Design the corner upright of a guard frame that stands on a machine's deck. At every corner two pairs of 40 mm square rails meet the upright at right angles, with their axes 20 and 985 mm above the deck. At one corner a console rail of the same profile also meets it, with its axis 310 mm up. Each rail end carries an M12 bolt whose 17 mm head must lodge 4.5 mm behind the upright's face, and a 5 mm key tightens it from the opposite side. One of the uprights also carries a 6 kg door, 464 mm wide, on hinges 200 and 800 mm up; others take light curtains on M6 screws. With four to a machine and twelve machines a year, 48 are needed.

Rails arrive on two faces, and the same upright should serve all four corners. I use 40 x 40 slotted profile in 6063-T6, sawn to 1,005 mm so that it ends level with the upper rails, then drilled and anodised.

- **Key holes:** 7.5 mm holes run right through at 20 mm from each end, in both directions. The 5 mm key reaches all four bolts from the far side, and the post fits three of the corners, either way up. The fourth also takes the console rail, whose bolt the key cannot reach through these holes. For that bolt a further 7.5 mm hole runs right through, in one direction, 310 mm from one end. Drilled in every post, it keeps all four alike; at the console that end goes down, with the hole in line with the rail.
- **Open, unthreaded ends:** the post is lowered over the bolt heads, which run along its slots. Nothing screws into its ends.
- **Door load:** 6 kg at about 233 mm from the hinge pins pulls on the upper hinge with 59 N x 233 / 600 = 23 N. That is little for the slot's 4.5 mm lips.
- **Fixings:** hinges and light curtains use nuts in the same slots, so their heights can be set at assembly.

The part in build123d (millimetres):

```python
"""Guard post."""

from build123d import *

X, Y, Z = Vector(1, 0, 0), Vector(0, 1, 0), Vector(0, 0, 1)
ORIGIN = [(0, 0, 0)]
TAP_DRILL = {3: 2.5, 4: 3.3, 5: 4.2, 6: 5, 8: 6.8, 12: 10.2}
CLEARANCE = {3: 3.4, 4: 4.5, 5: 5.5, 6: 6.6, 8: 9}
COUNTERBORE = {3: 6.5, 4: 8.2, 5: 10, 6: 11, 8: 15}
WASHER = {4: (4.3, 9, 0.8), 5: (5.3, 10, 1), 6: (6.4, 12, 1.6), 8: (8.4, 16, 1.6)}  # ISO 7089
BAR, SLOT, LIP, CORNER_CORES, KEY_HOLE, END_THREAD = 40, 8.2, 4.5, 31, 7.5, 30
HALF = BAR / 2
GUARD, CONSOLE_RAIL_H = 1005, 310


def aim(point, way, x_dir=None):
    return Location(Plane(origin=Vector(point), x_dir=x_dir, z_dir=way))


def rounds(d, length, points=ORIGIN, way=Z, mode=Mode.ADD):
    with Locations(*[aim(p, way) for p in points]):
        Cylinder(d / 2, length, align=(Align.CENTER, Align.CENTER, Align.MIN), mode=mode)


def holes(d, depth, points=ORIGIN, way=Z):
    rounds(d, depth, points, way, Mode.SUBTRACT)


def cleared(m, depth, points=ORIGIN, way=Z, sink=0, washer=False):
    """Clearance holes, counterbored sink deep for the head or its washer."""
    holes(CLEARANCE[m], depth, points, way)
    if sink:
        holes(WASHER[m][1] + 1 if washer else COUNTERBORE[m], sink, points, way)


def frame_section():
    with BuildSketch() as section:
        RectangleRounded(BAR, BAR, 2)
        with PolarLocations(0, 4):
            Polygon((HALF, SLOT / 2), (HALF - LIP, SLOT / 2), (HALF - LIP, 10), (11.8, 10), (7.8, 6), (7.8, -6), (11.8, -10), (HALF - LIP, -10),
                    (HALF - LIP, -SLOT / 2), (HALF, -SLOT / 2), align=None, mode=Mode.SUBTRACT)
        Circle(TAP_DRILL[12] / 2, mode=Mode.SUBTRACT)
        with GridLocations(CORNER_CORES, CORNER_CORES, 2, 2):
            Circle(TAP_DRILL[5] / 2, mode=Mode.SUBTRACT)
    return section.sketch


length = GUARD
level = (HALF, CONSOLE_RAIL_H, GUARD - HALF)  # one post takes the console rail; all four are drilled for it
upright = (HALF, GUARD - HALF)
threaded = False
held_down = ()

with BuildPart() as member:
    extrude(frame_section(), length)
    if threaded:
        holes(12, END_THREAD)
        holes(12, END_THREAD, [(0, 0, length)], -Z)
    for z in level:
        holes(KEY_HOLE, BAR, [(-HALF, 0, z)], X)
    for z in upright:
        holes(KEY_HOLE, BAR, [(0, -HALF, z)], Y)
    for z in held_down:
        cleared(6, BAR, [(0, HALF, z)], -Y, sink=13)

result = member.part
```
